Each drone carries two satellite antennas for its heading, and each needs a weatherproof housing on top of the nose; that makes 3,000 a year. The nose is moulded in ASA and has a round seat, which is the datum, with a socket in it that narrows from 27 mm at the seat to 26.5 mm at 13 mm deep, where its floor has a 10 mm hole for the lead. Toward the aircraft's middle the nose rises up to 6 mm above the seat, in a round wall 31.8 mm across. The antenna is a helix that narrows from 20 mm across, 6 mm below the seat, to 18 mm at its top. It stands upright on the socket's axis, from 10 mm below the seat to 37.5 mm above it; its top is glued into the housing, and its lead leaves downward. Radio signals must pass freely from above and from the sides. Sun, spray and the daily wash reach the housing, and hands knock against it when the aircraft is loaded.

The housing has to let radio through, so metal and carbon-filled plastics are out. ASA passes the signal, stands sunlight and bonds well to the bare ASA of the nose.

It is a closed cap, 31 mm across at the seat and 40 mm high, with a 2.5 mm top and a rounded edge that sheds water. The room inside narrows from 23 to 21.6 mm, leaving more than 1 mm round the antenna.

Below the seat, a spigot 12 mm long tapers with the socket and leaves a thin gap for adhesive. The shoulder, 2 mm wide, lands on the seat and sets the height. One glued joint both holds and seals the post, with no screws near the antenna. Everything is round and tapers away from the shoulder, so the mould parts there and needs no slides; the sprue sits in the middle of the top.

CAD program (FreeCAD, mm):

```python
"""Antenna post."""

import FreeCAD as App
import Part
from FreeCAD import Vector

POST_D = 31
POST_TOP = 612
POST_SEAT = 572


def round_top(body, z, radius):
    """Round the rim of a turned body at height z."""
    rim = [e for e in body.Edges if abs(e.CenterOfMass.z - z) < 1e-4]
    return body.makeFillet(radius, rim)


def post_room():
    height = POST_TOP - POST_SEAT - 2.5
    room = Part.makeCone(POST_D / 2 - 4, POST_D / 2 - 4.7, height + 12, Vector(0, 0, -12))
    return round_top(room, height, 1.5)


r, top = POST_D / 2, POST_TOP - POST_SEAT
spigot = Part.makeCone(r - 2.3, r - 2.06, 12, Vector(0, 0, -12))
post = round_top(Part.makeCone(r, r - 1.6, top), top, 3)
post = post.fuse(spigot).removeSplitter()
post = post.cut(post_room())

result = post
Part.show(result)
```
